Two pivots are wanted for the small link in a vacuum gauge's movement, one at each end. Both are the same piece, so we need 40,000 a year.

The link is brass, 0.8 mm thick, with 3.1 mm holes. It must swing freely with little shake. It lies behind a brass lug, also 0.8 mm thick, and the pivot is clamped to that lug by an M2 nut 1.6 mm thick on the front. One lug has a 2.1 mm hole. The other has a slot 2.1 mm wide, along which the pivot slides 2 mm either way to set the gauge's span. The fitter loosens and tightens it with a small screwdriver from behind.

Measured from the lug's rear face, the dial is 6 mm in front. The pivot carries 3.2 N across its axis at worst, with the pointer jammed. The air is that of an unheated room, and rust would make the gauge stick.

The pivot must be clamped hard while the link on it stays loose. A shoulder does this. It is 1 mm long and the link 0.8 mm thick, so the nut pulls the shoulder against the lug and 0.2 mm of side play remains.

The shoulder is 3 mm across, 0.1 mm less than the link's hole. It also overlaps the 2.1 mm slot by 0.45 mm on each side, which gives it a seat wherever the span is set. The worst load presses on the link with 3.2 / (3 × 0.8) = 1.3 MPa.

The head is 4.5 mm across, so the link cannot slip off, and 1.2 mm thick with a slot 0.6 mm wide and deep. The M2 thread is 3.2 mm long: 0.8 for the lug, 1.6 for the nut and 0.8 to spare.

At 40,000 a year the screw is cold headed from soft steel and its thread is rolled. Nickel plating keeps off rust.

The model, in OpenSCAD:

```openscad
// Link screw.

$fn = 96;

LEVER_T = 0.8;

LINK_SCREW = [-2.2, [[4.5, -LEVER_T - 0.2], [3, 0], [2, 3.2]]];  // head, shoulder, M2
SCREW_SLOT = 0.6;

// The half section of a stepped shaft; each step is [diameter, z where it ends].
module shaft_section(start, steps) {
    rim = [
        for (i = [0 : len(steps) - 1])
            for (z = [i == 0 ? start : steps[i - 1][1], steps[i][1]])
                [steps[i][0] / 2, z]
    ];
    polygon(concat([[0, start]], rim, [[0, steps[len(steps) - 1][1]]]));
}

module stepped(start, steps) {
    rotate_extrude() shaft_section(start, steps);
}

difference() {
    stepped(LINK_SCREW[0], LINK_SCREW[1]);
    translate([0, 0, LINK_SCREW[0]])
        cube([6, SCREW_SLOT, 2 * SCREW_SLOT], center = true);
}
```
